Two bars that hold a component tray slide on hardened 6 mm rods and must lock anywhere along them. Each bar locks at two places, with a piece underneath that one screw draws up against a pair of rods. We need that piece.

Heights are from the deck, in mm. The rods of a pair are 48 apart, with centres at 12.5. The bar's underside is at 1. A pocket in it, 65 long and 8.4 wide with 4 mm corner radii, is centred between the rods and has its roof at 11. An M4 x 16 screw comes down through the pocket's middle, its head seated at 19.

The screw is tightened to 0.8 N m, which pulls with 0.8 / (0.2 x 0.004) = 1,000 N. The rods must not be scored. The machine stands indoors, at 15 to 35 °C. That makes 2,400 pieces a year.

This is a short beam: the rods hold it down near both ends and the screw pulls up at the middle. A piece of 8 mm square bar, 58 mm long, with one M4 thread through it does the job. It is sawn from bright bar, tapped in a jig and zinc plated.

With 1,000 N over a 48 mm span, the middle carries 12,000 N mm. The thread leaves 4 mm of width there, so the stress is 12,000 / 42.7 = 281 MPa. Cold-drawn free-cutting steel takes that; aluminium 6061 would be at its yield point. The steel is also softer than the hardened rods, so it does not score them.

At 58 mm it reaches 2 mm past the rods' outer sides, and its square corners still clear the pocket's radii. At 60 mm they would touch.

Drawn up, it lies from 1.5 to 9.5 mm above the deck: inside the bar, and 1.5 mm short of the pocket's roof, so all the pull goes into the rods.

CAD program (FreeCAD, mm):

```python
"""Rod clamp. z = 0 is its top face, which meets the rods 9.5 mm above the deck."""

import FreeCAD as App
import Part
from FreeCAD import Vector

ROD_CLAMP = (58, 8)

length, side = ROD_CLAMP
block = Part.makeBox(length, side, side, Vector(-length / 2, -side / 2, -side))
rod = Part.makeCylinder(4 / 2, side, Vector(0, 0, -side))

result = block.cut(rod)
Part.show(result)
```
